- Front lid over an upright syringe in a toy mast. It keeps the barrel in its collars and shares the thrust on its flange.
- Datum: centre line at the middle collar, on the plane of the collars' shoulders; v up, mm.
- Three collars, 3 thick, at v −13, 0 and 13. Each has two legs, 3.7 wide, that come forward through this plane at ±10.65.
- Flange: 2 thick, v −25.5 to −23.5. It comes 1.7 forward of the plane and is 11.7 wide there.
- Mast sides at ±15. The carriage below rises to v −31.
- Free depth in front of the plane: 12.
- Thrust on this part: 25 N upwards, 10 N downwards.
- Must be removable by hand to reach a leaking syringe.
- Indoor use; 3,000 a year.

To come off by hand, the lid has to lift straight forward off the six collar legs. A flat plate of 3 mm MDF does this, and the laser cuts its outline and slots together. A rubber band over the leg ends can hold it.

The plate is 29.2 mm wide, which leaves 0.4 mm to each mast side. It runs from v −29.5, 1.5 mm above the carriage, to 19.5. The leg slots have 0.25 mm of play, so the cap slips on easily.

The flange slot is 12.6 × 2.3 mm, 0.3 mm higher than the flange. An upward thrust meets 8.7 mm of board between this slot and the lowest leg slots. A downward one bends the strip below, which is 3.85 mm high: 10 × 12.6 / 8 / 7.4 mm³ = 2 MPa.

CAD program (FreeCAD, mm):

```python
"""Barrel cap."""

import FreeCAD as App
import Part
from FreeCAD import Vector

BOARD = 3
PLAY = 0.25  # of a tab in its slot
CORNER_R = 2
BARREL_D = 17.3
FLANGE_THICK = 2
SEAT_PLAY = 0.3
SEAT_D = BARREL_D + SEAT_PLAY
SEAT_PITCH, SEATS = 13, 3  # each barrel lies in three saddles
FLANGE_PLAY = 0.3
LIFT_FLANGE_Z, SEAT_BOTTOM = 115.5, 111.5
COLLAR_Z = 141
COLLAR_WIDE, COLLAR_TABS_WIDE, BARREL_CAP_TOP = 29.2, 25, 160.5
FRONT_FLANGE_SLOT = 12.6


def datum(u, v):
    """A placement in which the station (u, v) is the piece's origin."""
    return App.Placement(Vector(-u, -v, 0), App.Rotation())


def block(wide, high, x, y):
    """A block as thick as the board, centred on (x, y)."""
    return Part.makeBox(wide, high, BOARD, Vector(x - wide / 2, y - high / 2, 0))


def slot(wide, x, y, play=PLAY):
    """The slot for a tab of that width."""
    return block(wide + play, BOARD + play, x, y)


leg = (COLLAR_TABS_WIDE - SEAT_D) / 2

part = Part.makeBox(
    COLLAR_WIDE, BARREL_CAP_TOP - SEAT_BOTTOM, BOARD, Vector(-COLLAR_WIDE / 2, SEAT_BOTTOM, 0)
)
corners = [e for e in part.Edges if e.BoundBox.ZLength > BOARD / 2]
part = part.makeFillet(CORNER_R, corners)

cuts = []
for x in (-(SEAT_D + leg) / 2, (SEAT_D + leg) / 2):
    for i in range(SEATS):
        cuts.append(slot(leg, x, COLLAR_Z + (i - (SEATS - 1) / 2) * SEAT_PITCH))
cuts.append(
    block(FRONT_FLANGE_SLOT, FLANGE_THICK + FLANGE_PLAY, 0, LIFT_FLANGE_Z + FLANGE_THICK / 2)
)
part = part.cut(cuts)

result = part.transformed(datum(0, COLLAR_Z).toMatrix())
Part.show(result)
```
